The flight controller of a small quadcopter carries the gyroscope, so it must be fixed to the lower deck without taking up the motors' vibration.

The board is 35 x 20 mm with 1 mm corner radii and weighs about 2 g with its parts. The deck below is flat glass-epoxy. Parts in the middle of the board's underside stand down 1.2 mm. Among them are two unfused battery joints, 9.5 mm behind the board's centre and 1.9 mm to either side. Nothing loose may get at them, and they must not touch the deck.

A hard landing gives 240 m/s², so about 0.5 N on the mounting. No screws, please: the board has no holes for them.

With no screw holes and a gyroscope to damp, self-adhesive foam is the plain answer. Die cutting gives the shape in one stroke.

A full sheet would press on the parts underneath, so I make it a closed frame. It follows the board's outline, 35 x 20 mm, with a web 2.5 mm wide. Four separate corner pads would also hold the board, but would leave the battery joints open at the sides. The frame shuts them in between board and deck.

At 2 mm thick it keeps the 1.2 mm parts 0.8 mm off the deck. The web has about 250 mm² of adhesive on each face, so 0.5 N loads it with only 2 kPa.

CAD program (FreeCAD, mm):

```python
"""Controller pad."""

import FreeCAD as App
import Part
from FreeCAD import Vector

FC_L = 35
FC_W = 20
FC_PAD_T = 2
FC_PAD_WEB = 2.5  # a frame of foam, which shuts the underside's parts and the battery joints in against the bottom plate
BOARD_R = 1


def rounded_box(length, width, height, radius):
    box = Part.makeBox(length, width, height, Vector(-length / 2, -width / 2, 0))
    corners = [
        e for e in box.Edges
        if e.BoundBox.ZLength > height / 2
    ]
    return box.makeFillet(radius, corners)


foam = rounded_box(FC_L, FC_W, FC_PAD_T, BOARD_R)
foam = foam.cut(rounded_box(FC_L - 2 * FC_PAD_WEB, FC_W - 2 * FC_PAD_WEB, FC_PAD_T, BOARD_R))

result = foam
Part.show(result)
```
